Along the top edge of a 7.6 m box beam runs a ledge that a simulator cabin bolts to. This is its front half; the rear half is butt welded to it at the beam's middle, which is the datum.

- Length 3,800. Looking from the middle to the front end, the beam's 5 mm web is on the left, and the ledge is flush with the beam's top.
- Cabin bolts: M10, 25 from the web, at 190 pitch, the first at 95. Up to 1 kN each.
- The web has 11 mm holes 25 below the top, which must stay open, at: 30 to 180 by 30; 380 to 950 by 190; 1,140; 1,260; 1,360 to 1,510 by 30; 1,570 to 1,690 by 30; 1,780 to 1,950 by 85; 2,015 to 2,390 by 75; 2,460 to 2,700 by 60; 2,775 to 2,955 by 90; 3,130 to 3,510 by 190; 3,700; 3,765.
- 24 a year.

A ledge with one flat face up and one against a web is an angle section, so it is sawn from S355 angle and welded on. Bending sheet 3.8 m long would gain nothing.

Legs of 45 leave 20 mm of steel outside the cabin's bolt line. At 5 mm the angle is as thick as the web, which suits the welds. A 1 kN bolt pulls 20 mm from the upright leg's face. From a 16 mm head the pull spreads at 45° to about 56 mm of leg there, and bends it with about 86 N/mm², a quarter of what S355 yields at.

The flat leg gets 20 holes of 11 mm for the cabin. The upright leg repeats the web's 45 holes, so that bolts still pass there. The two rows are different and can't be swapped, which gives the piece its hand. With 65 holes to place, drilling goes in a jig and not by marking out.

The part in build123d (millimetres):

```python
"""Front left rail.

x = 0 is the beam's middle, and the front end is x = -3800. y points down the web and z out from it:
the y leg is the upright one, and the z leg is the ledge, with its top at y = 0.
"""

from build123d import *

BEAM_L = 7600
SKIN = 5
HALF = BEAM_L / 2  # the ledge is two lengths, butt welded at the beam's middle, as sections come 6000 long
ANGLE_LEG = 45
ROW = 25
HOLE_D = 11
ROW_RUNS = ((-3765, 65, 2), (-3510, 190, 3), (-2955, 90, 3), (-2700, 60, 5), (-2390, 75, 6), (-1950, 85, 3), (-1690, 30, 5), (-1510, 30, 6),
            (-1260, 120, 2), (-950, 190, 4), (-180, 30, 6), (60, 30, 7), (295, 110, 4), (700, 40, 4), (920, 115, 4), (1365, 125, 4),
            (1845, 65, 6), (2320, 190, 8), (3775, 0, 1))  # first hole, pitch, count
ROW_Y = tuple(first + pitch * k for first, pitch, count in ROW_RUNS for k in range(count))
RAIL_PITCH = 190
RAIL_Y = tuple(RAIL_PITCH * (k + 0.5) - HALF for k in range(BEAM_L // RAIL_PITCH))
DOWN = (Align.CENTER, Align.CENTER, Align.MAX)


def bore(d, depth):
    """A hole that goes down from each current location."""
    Cylinder(d / 2, depth, align=DOWN, mode=Mode.SUBTRACT)


def within(stations, start, end):
    return [y for y in stations if start + HOLE_D < y < end - HOLE_D]


def angle_rows(start, end, hand):
    """The holes in an angle's y leg and in its z leg: the web's row in one, the rail's in the other."""
    return [within(stations, start, end) for stations in (RAIL_Y, ROW_Y)[::hand]]


def angle_bar(start, end, in_y_leg, in_z_leg):
    with BuildPart() as angle:
        with BuildSketch(Plane.YZ.offset(start)):
            Polygon((0, 0), (ANGLE_LEG, 0), (ANGLE_LEG, SKIN), (SKIN, SKIN), (SKIN, ANGLE_LEG), (0, ANGLE_LEG), align=None)
        extrude(amount=end - start)
        with Locations(*[(y, ROW, SKIN) for y in in_y_leg], *[Pos(y, SKIN, ROW) * Rot(-90, 0, 0) for y in in_z_leg]):
            bore(HOLE_D, SKIN)
    return angle.part


start = -HALF
end = 0
hand = -1

result = angle_bar(start, end, *angle_rows(start, end, hand))
```
